Inside a robot's balancer works a long, slender compression spring that would bow sideways and rub on its neighbour. It needs a guide within it, carried by the moving spring plate. Distances are from the plate's seat for this spring.

- Spring: 148 mm outside, 14 mm wire, free length 850 mm. It works between 544 and 331 mm, and is 319 mm long at the arm's hard stop.
- Plate: a steel hub, 99 mm across, stands 35 mm out from the seat. The guide must stay on it as the plate moves.
- Far end: a spigot 119 mm across stands 6 mm in from the other seat, and a bush 60 mm across stands 60 mm in. The guide may touch neither.
- A 45 mm rod runs along the axis.
- The spring slides on the guide at every swing, in grease. Its end load goes into the seats.
- Quantity: 1,500 a year.

The spring's bore is 120 mm. A guide 117 mm outside leaves 1.5 mm all round, enough for the coils to move and too little for them to bow far.

The bore is 100 mm, which slips over the 99 mm hub and clears both the rod and the 60 mm bush. The wall is then 8.5 mm.

Length is a compromise. At the hard stop the seats are 319 mm apart and the spigot takes 6, so 290 mm leaves 23 mm free. With the spring at its longest the guide still covers more than half of it.

Acetal slides on greased steel without scoring the peened wire, which a steel tube could do. The section is constant but for a chamfer at the free end, so the piece is sawn from extruded tube, turned at that end, and needs no mould.

Two 6 mm cross holes, opposite each other and 20 mm from the end, take pins into the hub. The wall is thick enough for the pins to sit below the surface, clear of the coils.

Coils pass over the free end at every swing, and a bowed one would catch on a square edge and shave it. The spring around this one has a bore of 154 mm, so a coil can stray 3 mm before it rubs there, and its inside then lies 1.5 mm within a square edge. So this end has a chamfer on its outside, 3 mm deep and 10 mm long. It leaves the tip 111 mm across, 1.5 mm clear of such a coil, which then rides up the slope.

The model, in build123d:

```python
"""Spring guide. The plate's seat for this spring is at z = 12, and the guide reaches from there toward +z."""

import math
from collections import namedtuple
from build123d import *

PITCH = {3: 0.5, 4: 0.7, 5: 0.8, 6: 1, 8: 1.25, 10: 1.5, 12: 1.75, 16: 2, 24: 3}
TAP_DRILL = {3: 2.5, 4: 3.3, 5: 4.2, 6: 5, 8: 6.8, 10: 8.5, 12: 10.2, 16: 14, 24: 21}
LEAD_IN = 0.5
O_GROOVES = {2.5: (3.4, 2), 1.5: (2.2, 1.15)}  # cord: width, depth; squeezed 20 and 23%
Holes = namedtuple("Holes", "plane spots d depth kind sunk sunk_d", defaults=["drill", 0, 0])  # drill, sink, back sink, tap, through tap, ream, dowel
Seat = namedtuple("Seat", "plane d depth floor", defaults=[0])  # floor: where it ends inward; 0 if the seat is open
Window = namedtuple("Window", "plane w h r depth cored", defaults=[False])
Groove = namedtuple("Groove", "plane d straight cord rise", defaults=[0, 2.5, 0])  # for an O-ring; straight and rise: its straight sides, if it has any


def facing(way, x=0, y=0, z=0):
    """The plane through a point that looks along an axis."""
    normal = [int(way[0] + "1") * (axis == way[1]) for axis in "XYZ"]
    return Plane((x, y, z), x_dir=(0, 1, 0) if way[1] == "X" else (1, 0, 0), z_dir=normal)


SEAT_STEP = 6
SPRING_GUIDE = (117, 100, 290)
FREE_END_CHAMFER = (3, 10)  # depth, length: it leads bowed coils on to the guide
GUIDE_PIN = (6, 24)
GUIDE_PIN_HOLES = {f"PIN {side}": Holes(facing(side, z=32).offset(SPRING_GUIDE[0] / 2), [(0, 0)], GUIDE_PIN[0], 48) for side in ("+X", "-X")}
SPRINGS = {"Outer spring": (242, 22, 10), "Middle spring": (192, 19, 12), "Inner spring": (148, 14, 16)}  # outside, wire, coils
SEAT_LIFT = {name: k * SEAT_STEP for k, name in enumerate(SPRINGS)}


def outline(points):
    """A sketch through corners (u, v), each rounded if it has a third number."""
    with BuildSketch() as shape:
        Polygon(*[p[:2] for p in points], align=None)
        for p in points:
            if len(p) > 2:
                fillet(shape.vertices().sort_by_distance((*p[:2], 0))[0], p[2])
    return shape.sketch


def oblong(w, h, r, u=0, v=0):
    return [(u + a * w / 2, v + b * h / 2, *([r] if r else [])) for a, b in ((-1, -1), (1, -1), (1, 1), (-1, 1))]


def oval(d, straight, rise=0):
    with BuildSketch() as shape:
        RectangleRounded(d + straight, d + rise, d / 2) if rise else SlotCenterToCenter(straight, d) if straight else Circle(d / 2)
    return shape.sketch


def slab(plane, points, start, end, edge=0, mode=Mode.ADD):
    """An outline extruded along the plane's normal, with rounded rims."""
    with BuildPart() as part:
        extrude(outline(points), end - start, dir=(0, 0, 1))
        if edge:
            rims = part.edges().group_by(Axis.Z)
            fillet(rims[0] + rims[-1], edge)
    add(plane.offset(start).location * part.part, mode=mode)


def spin(plane, points, mode=Mode.ADD):
    """An outline (radius, z) revolved about the plane's normal."""
    revolve(plane.location * (Plane.XZ * outline(points)), Axis(plane.origin, plane.z_dir), mode=mode)


def ream_drill(d):
    return d - (0.2 if d <= 13 else 0.5)


def hole_profile(holes):
    r, z = holes.d / 2, -holes.depth
    mouth = [(holes.sunk_d / 2, 0), (holes.sunk_d / 2, -holes.sunk), (r, -holes.sunk)] if holes.sunk else [(r, 0)]
    if holes.kind in ("tap", "dowel"):
        core, low = (TAP_DRILL[holes.d] / 2, z - 2 * PITCH[holes.d]) if holes.kind == "tap" else (ream_drill(holes.d) / 2, z - 2)
        return [(0, 0), *mouth, (r, z), (core, z), (core, low), (0, low - core * math.tan(math.radians(20)))]
    return [(0, 0), *mouth, (r, z), (0, z)]


def cutter_of(cut):
    """What a seat, a window, a groove or one hole takes away."""
    with BuildPart() as cutter:
        if isinstance(cut, Seat):
            r = cut.d / 2
            spin(cut.plane, [(0, 0), (r + LEAD_IN, 0), (r, -LEAD_IN), (r, -cut.depth), (0, -cut.depth)])
        elif isinstance(cut, Window) and cut.h == 2 * cut.r:
            extrude(cut.plane * oval(cut.h, cut.w - cut.h), cut.depth, dir=-cut.plane.z_dir)
        elif isinstance(cut, Window):
            slab(cut.plane, oblong(cut.w, cut.h, cut.r), -cut.depth, 0)
        elif isinstance(cut, Groove):
            width, depth = O_GROOVES[cut.cord]
            with BuildSketch(cut.plane) as track:
                add(oval(cut.d + width, cut.straight, cut.rise))
                add(oval(cut.d - width, cut.straight, cut.rise), mode=Mode.SUBTRACT)
            extrude(track.sketch, depth, dir=-cut.plane.z_dir)
        else:
            spin(Plane.XY, hole_profile(cut))
    return cutter.part


def machine(*features):
    """Bores seats, mills grooves and drills holes."""
    seats = [cutter_of(cut) for cut in features if isinstance(cut, (Seat, Window, Groove))]
    drills = [(cut, cutter_of(cut)) for cut in features if isinstance(cut, Holes)]
    for cutters in (seats, [cut.plane.location * Pos(*spot) * drill for cut, drill in drills for spot in cut.spots]):
        if cutters:
            add(cutters, mode=Mode.SUBTRACT)


d, bore, length = SPRING_GUIDE
depth, run = FREE_END_CHAMFER
with BuildPart() as guide:
    spin(Plane.XY.offset(SEAT_LIFT["Inner spring"]), [(bore / 2, 0), (d / 2, 0), (d / 2, length - run), (d / 2 - depth, length), (bore / 2, length)])
    machine(*GUIDE_PIN_HOLES.values())

result = guide.part
```
